The coloured upper skin of a robotic mower stays out in sun and rain. Coordinates: x from the drive axle (nose negative), y from the centre line, z from the ground.

It stands on the body's seats at (-317, ±20, 111), (-262, ±112, 117), (-158, ±132, 124), (-30, ±116, 190) and (35, ±82, 178). Along the seam the body lies 0.5 mm under the cover's lower edge, and inside the cover's nose it rises to z 132; its opening below the keypad is 112 mm wide and ends at x 51.6. A centre panel, x -261 to 12 and up to 179 mm wide, shows through it and hangs from it at (-227, ±82, 151), (-109, ±99, 179) and (-37, ±90, 187). A palm may strike that panel with 200 N downward.

Keypad: film 25 × 82 mm centred at x 40, z 189; oval keys 7 × 11 mm at y -11.5, 12 and 26.5; Ø3.4 lamps at x 35 and 43, y -32 and -24; board 21 × 104 × 1.6 mm centred at x 37.5, top at z 182, holes at y ±47. Seal the board's underside against water. 20,000 a year.

ASA holds its colour outdoors, and injection moulding gives the curved skin and all its bosses in one shot. The wall is 3 mm thick.

Every fixing comes from inside, so no screw shows. Bosses of Ø6.6 with 2.4 mm pilots run down to the body's seats, the panel's ears and the keypad board. The palm's 200 N pulls on the six panel bosses with 33 N each if they share it, and 100 N each if only two do.

The film lies in a recess at z 189. The 3 mm wall under it leaves 4 mm to the board for a key mat. Round the board a 1.6 mm wall hangs down to z 176. Once the key mat is bonded in under the key and lamp holes, so that no resin runs out there, and the cover lies upside down, it becomes a tray: resin poured to z 176.8 buries the board's underside 3.6 mm deep. The outer edge leans 1.5° so that the cover leaves its polished cavity without scuffing.

CAD program (CadQuery, mm):

```python
"""Top cover."""

from math import hypot, radians, tan
import cadquery as cq

DRAFT = 0.6
SMALL_PILOT = 2.4
SMALL_BOSS = 6.6
SMALL_DEPTH = 8.6
SKIN = 3.0  # wall of body, cover and panel
DECK = [(-360, 107), (-333, 112), (-300, 118), (-235, 123), (-186, 126), (-152, 129), (-137, 133), (-125, 141), (-114, 153), (-100, 166), (-86, 177),
        (-71, 185), (-56, 191), (-35, 194), (-10, 192), (20, 186), (45, 181), (70, 178), (125, 176)]  # seam between body and cover, from the side
COVER_LIP = [(-332, 0, 117), (-326, 42, 119), (-314, 77, 121), (-295, 105, 124), (-267, 125, 127), (-230, 137, 129), (-188, 142, 131), (-154, 144, 135), (-128, 145, 147), (-101, 142, 172),
             (-72, 138, 190), (-40, 134, 199), (-8, 126, 197), (22, 113, 191), (44, 91, 186), (54, 52, 185), (57, 0, 185)]
COVER_BELLY = [(-315, 0, 139), (-310, 33, 140), (-301, 62, 141), (-286, 85, 143), (-260, 103, 147), (-226, 114, 152), (-187, 120, 157), (-154, 124, 162), (-127, 126, 172), (-101, 123, 186),
               (-73, 119, 197), (-43, 115, 204), (-15, 109, 201), (11, 97, 196), (29, 77, 192), (38, 43, 192), (40, 0, 192)]
COVER_RIDGE = [(-291, 0, 157), (-289, 22, 157), (-284, 41, 156), (-273, 58, 157), (-251, 74, 160), (-220, 85, 166), (-186, 91, 173), (-154, 96, 181), (-126, 99, 189), (-100, 100, 196),
               (-74, 99, 202), (-47, 96, 207), (-22, 91, 205), (0, 81, 200), (14, 62, 197), (21, 33, 198), (23, 0, 198)]
COVER_SILL = [(-262, 0, 155), (-261, 19, 155), (-258, 36, 155), (-251, 53, 156), (-236, 67, 159), (-212, 77, 165), (-183, 83, 172), (-153, 88, 179), (-126, 90, 186), (-100, 90, 192),
              (-76, 88, 196), (-52, 85, 198), (-30, 80, 197), (-10, 70, 194), (3, 54, 193), (11, 29, 193), (13, 0, 193)]
COVER_SCREWS = [(-317, 20, 111), (-262, 112, 117), (-158, 132, 124), (-30, 116, 190), (35, 82, 178)]  # cover to body
PANEL_SCREWS = [(-227, 82, 151), (-109, 99, 179), (-37, 90, 187)]  # panel to cover
POD = [(23.5, 0, 150), (21, 36, 100), (15, 65, 4), (53, 63, 8), (56.6, 0, 400)]  # raised surround of the keypad
POD_TOP, POD_BLEND = [(0, 198), (22, 198.6), (38, 196), (56, 190.5), (70, 184)], 2
KEYPAD_X, KEYPAD_L, KEYPAD_W, KEYPAD_Z = 40, 25, 82, 189
KEYS_Y, KEY_L, KEY_W = (-11.5, 12, 26.5), 11, 7
LAMPS, LAMP_D = [(-5, -32), (3, -32), (-5, -24), (3, -24)], 3.4
MAT_H = 4.0
KEY_BOARD_L, KEY_BOARD_W, KEY_BOARD_X, KEY_SCREW_Y = 21, 104, 37.5, 47
DAM_Z = 176
DAM_T = 1.6


def ring(half):
    """A smooth outline through the points of one side and their mirror images."""
    sides = []
    for side in (1, -1):
        points = [cq.Vector(x, side * y, z) for x, y, z in half]
        tangents = [cq.Vector(0, points[1].y, 0), cq.Vector(0, -points[-2].y, 0)]
        sides.append(cq.Edge.makeSpline(points, tangents, parameters=list(range(len(half))), scale=False))
    return cq.Wire.assembleEdges(sides)


def along(half, k):
    """The way a ring runs at its k-th point."""
    x, y, z = half[k]
    if abs(y) < 1e-6:
        return cq.Vector(0, 1 if k == 0 else -1, 0)
    return (cq.Vector(half[min(k + 1, len(half) - 1)]) - cq.Vector(half[k - 1])).normalized()


def level(half, z, inset=0.0, draft=0.0):
    """The ring laid flat at z and set in; with draft it also narrows by that angle as it rises."""
    flat = []
    for k, (x, y, high) in enumerate(half):
        way = along(half, k)
        step = cq.Vector(way.y, -way.x, 0).normalized() * (inset + (z - high) * tan(radians(draft)))
        flat.append((x + step.x, y + step.y, z))
    return flat


def sunk(rings, depth):
    """The same rings, depth under their surface; the first and the last stay flat."""
    deeper = []
    for i, half in enumerate(rings):
        row = []
        for k, point in enumerate(half):
            rises = [cq.Vector(rings[j + 1][k]) - cq.Vector(rings[j][k]) for j in (i - 1, i) if 0 <= j < len(rings) - 1]
            a, b = (along(half, k).cross(rise).normalized() for rise in (rises[0], rises[-1]))
            moved = cq.Vector(point) + (a + b) * (depth / (1 + a.dot(b)))
            row.append((moved.x, moved.y, point[2] - depth if i in (0, len(rings) - 1) else moved.z))
        deeper.append(row)
    return deeper


def plug(rings, creases, depth=0.0):
    """A solid lofted through rings, from a flat foot to a flat top, with a sharp line at the rings that creases counts."""
    wires = [ring(half) for half in (sunk(rings, depth) if depth else rings)]
    ends = [0, *creases, len(rings) - 1]
    faces = []
    for a, b in zip(ends, ends[1:]):
        faces += cq.Solid.makeLoft(wires[a:b + 1], b - a == 1).Faces()[:2]  # the two flanks, without end caps
    faces += [cq.Face.makeFromWires(wires[0]), cq.Face.makeFromWires(wires[-1])]
    return cq.Solid.makeSolid(cq.Shell.makeShell(faces)).fix()


def shrunk(half, z, factor, about):
    return [(about + (x - about) * factor, y * factor, z) for x, y, _ in half]


def under(line, lift=0.0):
    """All that lies under a line in the side view, which is first moved square to itself by lift."""
    points = []
    for k, (x, z) in enumerate(line):
        (x0, z0), (x1, z1) = line[max(k - 1, 0)], line[min(k + 1, len(line) - 1)]
        run = hypot(x1 - x0, z1 - z0)
        points.append((x - lift * (z1 - z0) / run, z + lift * (x1 - x0) / run))
    return (
        cq.Workplane("XZ", origin=(0, 250, 0))
        .moveTo(*points[0])
        .spline(points[1:], includeCurrent=True)
        .lineTo(points[-1][0], -50)
        .lineTo(points[0][0], -50)
        .close()
        .extrude(500)
    )


def prism(half, z0, z1, inset=0.0):
    return cq.Solid.extrudeLinear(ring(level(half, z0, inset)), [], cq.Vector(0, 0, z1 - z0))


def both(points):
    """The places on one side, and their mirror images."""
    return [(x, side * y, *rest) for x, y, *rest in points for side in ((1, -1) if y else (1,))]


def outline(half, z, inset=0.0, least=0.5):
    """A closed outline of lines and arcs at height z, set in by inset; a corner that this tightens keeps the least radius."""
    corners = half + [(x, -y, r) for x, y, r in half[::-1] if y]
    arcs = []
    for k, (x, y, r) in enumerate(corners):
        here = cq.Vector(x, y, z)
        a = (here - cq.Vector(*corners[k - 1][:2], z)).normalized()
        b = (cq.Vector(*corners[(k + 1) % len(corners)][:2], z) - here).normalized()
        hand = 1 if a.cross(b).z < 0 else -1
        na, nb = cq.Vector(a.y, -a.x, 0), cq.Vector(b.y, -b.x, 0)
        mitre, r = (na + nb) * (1 / (1 + a.dot(b))), max(r - hand * inset, least)
        centre = here + mitre * (inset + hand * r)
        arcs.append(cq.Edge.makeThreePointArc(*(centre - way * (hand * r) for way in (na, mitre.normalized(), nb))))
    edges = []
    for a, b in zip(arcs, arcs[1:] + arcs[:1]):
        edges += [a, cq.Edge.makeLine(a.endPoint(), b.startPoint())]
    return cq.Wire.assembleEdges(edges)


def drafted(half, z0, z1, inset=0.0, draft=DRAFT, least=0.5):
    """A block on that outline, which narrows from z0 toward z1."""
    return cq.Solid.makeLoft([outline(half, z0, inset, least), outline(half, z1, inset + abs(z1 - z0) * tan(radians(draft)), least)], True)


def oblong(x, length, width, r):
    return [(x - length / 2, width / 2, r), (x + length / 2, width / 2, r)]


def post(d, root, tip, at=(0, 0)):
    """A round post, or the hole that a core pin leaves: d across at its tip, and wider toward its root."""
    h = abs(tip - root)
    return cq.Solid.makeCone(d / 2 + h * tan(radians(DRAFT)), d / 2, h, cq.Vector(*at, root), cq.Vector(0, 0, 1 if tip > root else -1))


def pilot(d, mouth, floor, at=(0, 0)):
    """The cored hole for a thread-forming screw or a pressed pin: d across at its mouth."""
    return post(d - 2 * abs(floor - mouth) * tan(radians(DRAFT)), mouth, floor, at)


def ceiling(form, x, y):
    """The height of a form's top."""
    line = cq.Edge.makeLine(cq.Vector(x, y, 0), cq.Vector(x, y, 300))
    return max(vertex.Z for vertex in line.intersect(form.val()).Vertices())


def keypad_pocket(depth=0.0):
    return drafted(oblong(KEYPAD_X + 20, KEYPAD_L + 41, KEYPAD_W + 1, 4), KEYPAD_Z - depth, 215, -depth, -3)


def key_holes(z0, z1, play):
    """Three oval keys and four lamps, about the keypad's centre."""
    return (
        cq.Workplane("XY", origin=(KEYPAD_X, 0, z0))
        .pushPoints([(0, y) for y in KEYS_Y])
        .slot2D(KEY_L + play, KEY_W + play, 90)
        .pushPoints(LAMPS)
        .circle((LAMP_D + play) / 2)
        .extrude(z1 - z0)
    )


def cover_form(depth):
    """The solid shape of the cover, depth under its skin."""
    sill = [(x, y, z) for (x, y, _), (_, _, z) in zip(level(COVER_SILL, 0, 4), COVER_SILL)]
    rings = [level(COVER_LIP, 96, draft=1.5), COVER_LIP, COVER_BELLY, COVER_RIDGE, sill, shrunk(COVER_SILL, 215, 0.3, -125)]
    pod = cq.Workplane(obj=drafted(POD, 178 - depth, 204, depth, 7)).intersect(under(POD_TOP, -depth))
    if not depth:
        pod = pod.faces(">Z").edges().fillet(POD_BLEND)
    return cq.Workplane(obj=plug(rings, [1, 3, 4], depth)).union(pod).cut(keypad_pocket(depth))


def dam(wall):
    """The room for the keypad board and its resin, or that room with its wall."""
    return cq.Workplane(obj=drafted(oblong(KEY_BOARD_X, KEY_BOARD_L + 2, KEY_BOARD_W + 2, 2.5), DAM_Z, 205, -wall, -DRAFT if wall else DRAFT))


bosses = both(COVER_SCREWS + PANEL_SCREWS + [(KEY_BOARD_X, KEY_SCREW_Y, KEYPAD_Z - SKIN - MAT_H)])
inner = cover_form(SKIN)
posts = [post(SMALL_BOSS, z + 40, z, (x, y)) for x, y, z in bosses]
pilots = [pilot(SMALL_PILOT, z, max(z + SMALL_DEPTH, ceiling(inner, x, y) - 0.5), (x, y)) for x, y, z in bosses]

room = (
    inner.union(under(DECK))
    .cut(cq.Workplane().newObject(posts))
    .cut(dam(DAM_T).cut(dam(0)))
)
cover = (
    cover_form(0)
    .cut(room)
    .cut(prism(COVER_SILL, 120, 230))
    .cut(key_holes(KEYPAD_Z - SKIN - 1, KEYPAD_Z + 1, 0.5))
    .cut(cq.Workplane().newObject(pilots))
)

result = cover
```
